A terminal box weighing 150 N hangs beside a vacuum flange, and this part carries it on two M8 screws with 16 mm washers. Taking the flange's axis and its downward sealing face as datums, the screws lie 130 mm out, 152 mm apart and 23.5 mm up; the flange is 203 mm across and 22 mm thick, with nuts on its upper side that must stay free and a second flange below that has to part from it. One screw may have to take the whole load during fitting, the flange is baked at 250 °C, heat must not warp its sealing face, and the width is limited to 230 mm; 50 a year.

The nuts and the lower flange leave only the rim to hold on to. So the bracket is a 3 mm plate with a 203 mm arc that fits round the rim, its underside 9 mm above the sealing face. Two horns reach round the flange and end 2 mm blunt. They give short welds a wide stance with little heat.

The plate is 170 mm wide and bends up at the back into a 21 mm lip, with 3 mm inside radius. The 8.5 mm holes sit 14.5 mm above the underside, so a washer clears the bend by 0.5 mm. Their edges are only 4.25 mm from the bend, so they are drilled after bending.

It is laser-cut from 304L, which welds to a stainless flange and stands the bake. With the load on one screw I estimate 114 MPa, under the 170 MPa yield but with less margin than I'd like.

The part in build123d (millimetres):

```python
"""Bracket. The origin lies on the flange's axis, in the bracket's underside."""

from math import sqrt
from build123d import *

FLANGE_D = 203
PLATE_T = 3
BRACKET_W = 170
BRACKET_REACH = 130  # from the flange's axis
BRACKET_TIP_W = 2  # the blunt ends of the horns that reach round the flange
BRACKET_TIP_X = -sqrt((FLANGE_D / 2) ** 2 - (BRACKET_W / 2 - BRACKET_TIP_W) ** 2)
LIP_H = 21
BEND_R = 3
LIP_HOLE, LIP_HOLE_PITCH, LIP_HOLE_Z = 8.5, 152, 14.5  # an M8 washer lies flat, 0.5 clear of the bend

back, tip = -BRACKET_REACH, BRACKET_TIP_X
with BuildPart() as bracket:
    with BuildSketch(Plane.XZ) as section:
        Polygon((back, 0), (tip, 0), (tip, PLATE_T), (back + PLATE_T, PLATE_T), (back + PLATE_T, LIP_H), (back, LIP_H), align=None)
        fillet(section.vertices().sort_by_distance((back, 0))[0], BEND_R + PLATE_T)
        fillet(section.vertices().sort_by_distance((back + PLATE_T, PLATE_T))[0], BEND_R)
    extrude(amount=BRACKET_W / 2, both=True)
    Hole(FLANGE_D / 2)
    with BuildSketch(Plane.YZ.offset(back)):
        with Locations((-LIP_HOLE_PITCH / 2, LIP_HOLE_Z), (LIP_HOLE_PITCH / 2, LIP_HOLE_Z)):
            Circle(LIP_HOLE / 2)
    extrude(amount=PLATE_T, mode=Mode.SUBTRACT)

result = bracket.part
```
